In seven axes of a mask aligner a lead screw moves a plate that lies beside it. This part ties the screw's nut to the plate.

Datum: the screw's axis and the seat of the nut's flange. The flange is 22 mm in diameter and has two M3 clearance holes on a 16 mm circle. Behind it the 10.2 mm barrel, on some axes in two sprung halves, reaches up to 20 mm back. The plate is 12 mm aluminium. Its edge is 25 mm beside the axis, its top 6 mm above it. It lies left of the screw on three axes and right on four.

Limit switches, their tops 14 mm below the axis, sense any metal within 2 mm. At the ends of travel their middles lie level with the flange's seat and 20 mm behind it. They sense 6 mm beside the axis, on the plate's side. Trip them without touching. Thrust: 200 N. Quantity: 350 a year.

One block has to hold the nut, reach the plate and trip both switches. I mill it from 6061-T6 plate and anodise it.

It is 20 mm long, so each end arrives over its switch at the end of travel, and the 10.4 mm bore guides both halves of the nut. Its underside lies 13.5 mm below the axis and passes 0.5 mm over the switches. The nut's flange stays 3 mm above them and cannot trip them early.

A 6 mm arm lies 17 mm deep on the plate and takes two M4 screws, 34 mm from the axis. The thrust bends it with 200 x 34 = 6,800 N mm. Through the screw holes the section has 256 mm³ left, which gives 27 MPa.

The two M3 threads run right through. The flange can therefore sit on either end, and the same block, turned round, serves plates on the left and on the right.

The part in CadQuery (millimetres):

```python
"""Nut block.

x = 0 is the block's middle, 10 mm behind the flange's seat; y = 0 is the screw's axis.
z = 0 is the fixed plate that carries the limit switches, 22 mm below the screw's axis.
"""

import cadquery as cq

CLEARANCE = {3: 3.4, 4: 4.5, 5: 5.5, 6: 6.6, 8: 9, 12: 13.5}

GUIDE_H = 16
PLATE = 12
TIER = GUIDE_H + PLATE
NUT_BARREL = 10.2
NUT_SEAT = 10
FEED_H, FEED_ASIDE = 22, 25  # the screw's axis above the fixed plate, and beside the moving one
Y0, Y1 = -12, 42
Z0, Z1 = 8.5, 34  # it passes 0.5 over the limit switches
NUT_BOSS = 12

# The outline in (y, z), extruded to both sides
block = (
    cq.Workplane("YZ")
    .polyline([(Y0, Z0), (NUT_BOSS, Z0), (NUT_BOSS, TIER), (Y1, TIER), (Y1, Z1), (Y0, Z1)])
    .close()
    .extrude(NUT_SEAT, both=True)
    .edges(cq.selectors.NearestToPointSelector((0, NUT_BOSS, TIER)))
    .fillet(5.5)
)

# The nut's barrel and its two tapped holes, along the feed screw
along_feed = cq.Workplane("YZ", origin=(NUT_SEAT, 0, FEED_H))
block = block.copyWorkplane(along_feed).hole(NUT_BARREL + 0.2)
block = block.copyWorkplane(along_feed).polarArray(16 / 2, 45, 360, 2).hole(3)

# Clearance holes for the screws into the moving plate
result = (
    block.copyWorkplane(cq.Workplane("XY", origin=(0, FEED_ASIDE + 9, Z1)))
    .pushPoints([(-5, 0), (5, 0)])
    .hole(CLEARANCE[4])
)
```
